It closes the back of a sensor and carries its cable connection. All distances run inwards from the plug's tip.
- Plug: M12 x 1 male, A-coded, IEC 61076-2-101. Four 1 mm pins on a 5 mm circle, at 45° to the key, tips at 3 mm. Each pin has a 2 mm collar from 9.9 to 10.6 mm and a tail to 17 mm; three of the tails get a soldered lead.
- Housing: a 26 mm seat from 13 to 19.5 mm with 0.75° of taper, ending in a ledge.
- A board on the axis, 22 mm wide and 1 mm thick, has its rear edge at 17.5 mm and needs guiding. Its LED shines along the axis and must be seen from all sides with a cable fitted.
- Resin is fed in from this end under vacuum.
- Loads at the tip: 100 N outwards, 350 N sideways.
- IP67, -25 to +70 °C; 50,000 a year.

Plug, closure and light window become one moulding, because each extra joint would need sealing. Milky PSU scatters the LED's light into a 15 mm hub behind the plug's thread, and it softens only near 185 °C, which helps when leads are soldered to the pins.

It is moulded round the pins, whose collars lie in the middle of a 2.5 mm floor. The key is a rib along the pull. At the foot of the 9 mm cup, 350 N × 9 mm on a section modulus of 81 mm³ gives 39 MPa, against a yield near 70. The floor between hub and rim bends too, so the side load needs a test.

The rim is 25.8 mm across, leaving 0.1 mm for glue, and a flat 0.3 mm deep holds the gate scar clear of the seat. Two guides take the board's corners in 1.7 mm grooves, with 0.7 mm of end play so that the rim, not the board, stops the cap. Two 2 mm holes serve for filling and venting.

CAD program (OpenSCAD, mm):

```openscad
// Rear cap.

$fn = 96;
eps = 0.01;

LENGTH = 55;
DRAFT = 0.75;
SLOPE = tan(DRAFT);
// broken edges, lead-ins and inside corners
EDGE = 0.2;
LEAD_IN = 0.4;
INNER_R = 0.4;
BARREL_L = 42;
NECK_L = 6.5;
FRONT_WALL = 1;
SEAT_D = 26;
PLUG_D = 12;
PLUG_CHAMFER = 0.7;
LIP_D = 10.6;
LIP_L = 1;
CUP_D = 8.2;
CUP_DEPTH = 9;
CUP_DRAFT = 0.5;
PIN_D = 1;
PIN_CIRCLE = 5;
PIN_FREE = 6;
// the key, and pins 1 to 4
KEY_ANGLE = -90;
PIN_ANGLES = [-45, -135, 135, 45];
KEY_W = 1.4;
KEY_TIP = 3;
KEY_L = 7.5;
KEY_R = 0.6;
PIN_L = 14;
COLLAR_D = 2;
COLLAR_T = 0.7;
TAIL_D = 1.5;
CAP_WALL = 1.5;
CAP_FLOOR = 2.5;
GLUE_GAP = 0.1;
HUB_D = 15;
HUB_L = 1.5;
WELL_D = 8.6;
// filling hole and vent
FILL_D = 2;
FILL_RADIUS = 9.7;
GATE_SINK = 0.3;
GUIDE_W = 4;
GUIDE_FROM = 9.5;
GUIDE_PLAY = 0.35;
END_PLAY = 0.7;
CORE_H = 8;
HOLDER_H = 4;
BOARD_W = 22;
BOARD_L = 27.5;
BOARD_T = 1;
BOARD_GRIP = 3;
REAR_Z = LENGTH - BARREL_L;
PIN_Z = CUP_DEPTH - PIN_FREE;
CORE_Z = LENGTH - FRONT_WALL - CORE_H;
HOLDER_Z = CORE_Z - HOLDER_H;
BOARD_Z = HOLDER_Z + BOARD_GRIP - BOARD_L;

cup = CUP_D / 2;
lip = LIP_D / 2;
crest = PLUG_D / 2;
hub = HUB_D / 2;
well = WELL_D / 2;
rim = SEAT_D / 2 - GLUE_GAP;
hub_z = REAR_Z - HUB_L;
well_z = CUP_DEPTH + CAP_FLOOR;
floor_z = REAR_Z + CAP_FLOOR;
rim_z = REAR_Z + NECK_L;
mouth = cup + CUP_DEPTH * tan(CUP_DRAFT);
lean = NECK_L * SLOPE;
groove = BOARD_T / 2 + GUIDE_PLAY;
groove_z = BOARD_Z - END_PLAY;

function unit(v) = v / norm(v);

// Points of the arc that rounds corner p between its neighbours a and b.
function fillet(a, p, b, r = INNER_R, steps = 12) =
    let (u = unit(a - p), v = unit(b - p),
         half = acos(u * v) / 2,
         centre = p + unit(u + v) * r / sin(half),
         from = p + u * r / tan(half) - centre,
         to = p + v * r / tan(half) - centre,
         start = atan2(from[1], from[0]),
         sweep = sign(cross(from, to)) * (180 - 2 * half))
    [for (i = [0 : steps])
        let (t = start + sweep * i / steps) centre + r * [cos(t), sin(t)]];

module section() {
    plug_top = [crest, LIP_L + PLUG_CHAMFER];
    hub_edge = [hub - EDGE, hub_z];
    seat = [rim, REAR_Z];
    rim_inside = [rim - CAP_WALL + lean, rim_z];
    well_edge = [well + HUB_L, floor_z];
    well_centre = [0, well_z];

    polygon(concat(
        [[0, CUP_DEPTH], [cup, CUP_DEPTH], [mouth, EDGE], [mouth + EDGE, 0],
         [lip, 0], [lip, LIP_L], plug_top],
        fillet(plug_top, [crest, hub_z], hub_edge),
        [hub_edge],
        fillet(hub_edge, [hub, REAR_Z], seat),
        [seat, [rim - lean, rim_z], rim_inside],
        fillet(rim_inside, [rim - CAP_WALL, floor_z], well_edge),
        [well_edge],
        fillet(well_edge, [well, well_z], well_centre),
        [well_centre]
    ));
}

// The coding key is a rib on the cup's wall.
module key() {
    rotate([0, 0, KEY_ANGLE])
        hull()
            for (x = [KEY_TIP + KEY_R, lip - EDGE - KEY_R], side = [-1, 1])
                translate([x, side * (KEY_W / 2 - KEY_R), CUP_DEPTH - KEY_L])
                    cylinder(h = KEY_L + eps, r1 = KEY_R - KEY_L * tan(CUP_DRAFT), r2 = KEY_R);
}

// Two grooved guides take the board's rear corners.
module guides() {
    guide_l = rim - CAP_WALL / 2 - GUIDE_FROM;
    guide_h = rim_z - floor_z;
    inset = 2 * guide_h * SLOPE;
    for (a = [0, 180])
        rotate([0, 0, a])
            translate([GUIDE_FROM + guide_l / 2, 0, floor_z - eps])
                linear_extrude(height = guide_h + eps,
                               scale = [1 - inset / guide_l, 1 - inset / GUIDE_W])
                    square([guide_l, GUIDE_W], center = true);
}

module board_groove() {
    width = BOARD_W + 2 * GUIDE_PLAY;
    wide = groove + LEAD_IN;
    rotate([90, 0, 90])
        translate([0, 0, -width / 2])
            linear_extrude(height = width)
                polygon([[-groove, groove_z], [groove, groove_z],
                         [groove, rim_z - 2 * LEAD_IN], [wide, rim_z], [wide, rim_z + eps],
                         [-wide, rim_z + eps], [-wide, rim_z], [-groove, rim_z - 2 * LEAD_IN]]);
}

// A flat on the rim keeps the gate's scar clear of the barrel's seat; the gap-filling epoxy of the joint closes it.
module gate_flat() {
    flat = rim - GATE_SINK;
    rotate([90, 0, 90])
        translate([0, 0, -rim])
            linear_extrude(height = 2 * rim)
                polygon([[flat + eps * SLOPE, REAR_Z - eps], [SEAT_D / 2, REAR_Z - eps],
                         [SEAT_D / 2, rim_z + eps], [flat - lean - eps * SLOPE, rim_z + eps]]);
}

// A pin: contact, the collar that anchors it in the cap, and the tail.
module pin() {
    collar_z = PIN_FREE + (CAP_FLOOR - COLLAR_T) / 2;
    cylinder(h = collar_z + eps, d = PIN_D);
    translate([0, 0, collar_z])
        cylinder(h = COLLAR_T, d = COLLAR_D);
    translate([0, 0, collar_z + eps])
        cylinder(h = PIN_L - collar_z - eps, d = TAIL_D);
}

module plug_pins() {
    for (a = PIN_ANGLES)
        translate([PIN_CIRCLE / 2 * cos(a), PIN_CIRCLE / 2 * sin(a), PIN_Z])
            pin();
}

module cap() {
    difference() {
        union() {
            rotate_extrude() section();
            key();
            guides();
        }
        gate_flat();
        board_groove();
        for (side = [-1, 1])
            translate([0, side * FILL_RADIUS, REAR_Z - eps])
                cylinder(h = CAP_FLOOR + 2 * eps, d = FILL_D);
        plug_pins();
    }
}

cap();
```
